A tracked digging robot carries each track frame below a cross tube. This strut joins the two, one on each side, inside the track's loop.

- Datum: the axis of the cross tube, which runs across the machine. It is 6061 aluminium, 28.6 mm in diameter.
- Lower end: a 6061 track tube, 34.9 mm in diameter, running fore and aft. Its axis lies 156 mm ahead of the datum and 177 mm below it.
- A crosswise sleeve, 14.3 mm in diameter, passes through the strut 50 mm from the datum along its line and is fixed there. It holds the tails of two drive plates, 73 mm apart, between which the strut must fit.
- Load: 1,080 N upward at the lower end, the whole loaded machine on one track with no help from other struts.
- The joints are permanent. Abrasive dust, outdoors and indoors.
- Two a year.

Both neighbours are 6061 tube, so a 6061 tube welded between them is the direct answer. It is sawn to length and coped at each end: across for the cross tube, and lengthwise for the track tube.

The load bends it most at the upper weld. There the lever is 147 mm, so 1,080 N gives 159 N m. A 28.6 mm tube with a 4.8 mm wall has a section modulus of 1,845 mm³, which makes 86 MPa. Beside a weld 6061 keeps roughly 100 MPa. A 2.1 mm wall would see 147 MPa and yield.

The sleeve's 14.5 mm hole runs crosswise, so it cuts the tube at mid-height, where vertical bending stresses it least. Once both ends are welded the tube is closed, so a 3 mm hole, 85 mm from the datum, lets it breathe.

The part in OpenSCAD (millimetres):

```openscad
// Diagonal strut, drawn lying along x: the cross tube's axis is at x = 0, the track tube at the far end, and z runs across the machine.

$fn = 96;

BEAM_D = 28.575;
LOWER_D = 34.925;
HEAVY_WALL = 4.8;
VENT_D = 3;
VENT_AT = 85;  // each closed tube breathes while it is welded
BEAM = [76, 0, 233];
AXLE_Z = 56;
DIAGONAL_X = 232;
TAIL_AT = 50;
SLEEVE_HOLE = 14.5;
BEAM_TRIM = 7;
LOWER_TRIM = 12;
eps = 1;

DIAGONAL_FOOT = [DIAGONAL_X, 0, AXLE_Z];

way = DIAGONAL_FOOT - BEAM;
span = norm(way);
slope = atan2(way[2], way[0]);

cross_hole = TAIL_AT;
wall = HEAVY_WALL;
d = BEAM_D;

module hole(d, z0 = -20, z1 = 20) {
    translate([0, 0, z0])
        cylinder(d = d, h = z1 - z0);
}

module tube(d, wall, x0, x1) {
    translate([x0, 0, 0])
        rotate([0, 90, 0])
            difference() {
                cylinder(d = d, h = x1 - x0);
                translate([0, 0, -eps])
                    cylinder(d = d - 2 * wall, h = x1 - x0 + 2 * eps);
            }
}

difference() {
    tube(d, wall, BEAM_TRIM, span - LOWER_TRIM);

    // cope for the cross tube
    hole(BEAM_D, -60, 60);

    // cope for the track tube
    translate([span, 0, 0])
        rotate([0, 90, slope])
            hole(LOWER_D, -60, 60);

    translate([VENT_AT, 0, 0])
        hole(VENT_D, 0, d);

    translate([cross_hole, 0, 0])
        hole(SLEEVE_HOLE);
}
```
